Under a toy robot's feet a round unit swivels endlessly to steer it. This part closes the unit from below and keeps its axle in place. Datum: swivel axis x = y = 0, floor z = 0.

- It joins a square yoke, 20 × 20 mm, with 1.8 mm walls and its foot at z = 8.8. Two 2.2 mm screws, 6.5 mm long, are driven from below at (0, ±12.4), into two ears that stand out from the yoke's sides, 4.6 mm wide, with 1.7 mm holes 6.5 mm deep.
- A 2 mm axle lies along x at z = 10, in slots of the yoke that are open downward. It must not drop out.
- Two 20 mm wheels turn with it, from x = ±10.2 to ±15.2.
- A gear on the axle, 11.2 mm across, turns inside the yoke.
- The unit swivels in a round well with a 51.4 mm bore.
- The underside must slide over small bumps, and the toy may fall 0.8 m.
- Yearly number: 100,000.

The gear reaches down to z = 4.4, so the floor must lie below it and yet stay off the ground. A floor of 1.5 mm, from z = 2.5 to 4.0, does both.

I mould it in ABS as a shallow dish, 50 mm across, which leaves 0.7 mm round it in the well. The upturned rim stiffens the thin floor, and its rounded lower edge rides over bumps.

Two slots, 5.9 × 18 mm, let the wheels through. At the top of the floor a wheel is 16 mm long, so 1 mm stays free at each end.

Two cheeks rise to z = 8.8 under the yoke's walls. The axle's underside is at 9.0, so they close the slots with 0.2 mm of play.

The screws pass through bosses. Their heads sink 4.8 mm deep, clear of the ground, and leave 1.5 mm of plastic to clamp and 5 mm of thread in the yoke.

The model, in CadQuery:

```python
"""Steering plate. The round plate under the feet, with a slot for each wheel; its two cheeks close the axle's bearings."""

import cadquery as cq

THIN = 1.5  # wall of the inner parts
DRAFT = 1.0
PLAY = 0.2  # between moulded parts that run
CLEAR = 2.5
WHEEL_WIDE = 5.0
WHEEL_X = 10.2
PLATE_D = 50.0
PLATE_Z = 2.5
YOKE_HALF = WHEEL_X - PLAY
YOKE_FOOT = 8.8
YOKE_SCREW_Y = 12.4


def level(z=0.0):
    return cq.Workplane("XY", origin=(0, 0, z))


YOKE_SCREWS = [(0, YOKE_SCREW_Y), (0, -YOKE_SCREW_Y)]


def plate_wells():
    """The plate's screws are driven from below, and their heads lie in these."""
    return level(PLATE_Z).pushPoints(YOKE_SCREWS).circle(4.8 / 2).extrude(YOKE_FOOT - THIN - PLATE_Z, taper=DRAFT)


foot, top = YOKE_FOOT, PLATE_Z + THIN

plate = (
    cq.Workplane("XZ")
    .polyline([
        (0, PLATE_Z),
        (PLATE_D / 2 - 0.4, PLATE_Z),
        (PLATE_D / 2, foot),
        (PLATE_D / 2 - THIN, foot),
        (PLATE_D / 2 - THIN - 0.3, top),
        (0, top),
    ])
    .close()
    .revolve(360, (0, 0), (0, 1))
)
plate = plate.edges("%CIRCLE").edges(cq.selectors.RadiusNthSelector(0)).fillet(0.7)
plate = plate.edges("%CIRCLE").edges("<Z").fillet(2)

cheek_x = YOKE_HALF - 0.1 - THIN / 2
cheeks = level(top).pushPoints([(cheek_x, 0), (-cheek_x, 0)]).rect(THIN, 10).extrude(foot - top, taper=DRAFT)
bosses = level(top).pushPoints(YOKE_SCREWS).circle(7.6 / 2).extrude(foot - top, taper=DRAFT)

slot_in, slot_out = YOKE_HALF - 0.1, WHEEL_X + WHEEL_WIDE + 0.6
slot_x = (slot_in + slot_out) / 2
slots = level(PLATE_Z).pushPoints([(slot_x, 0), (-slot_x, 0)]).rect(slot_out - slot_in, 18).extrude(THIN)

screw_holes = level(foot).pushPoints(YOKE_SCREWS).circle(CLEAR / 2).extrude(-THIN)

plate = plate.union(cheeks).union(bosses).cut(slots).cut(plate_wells()).cut(screw_holes)

result = plate
```
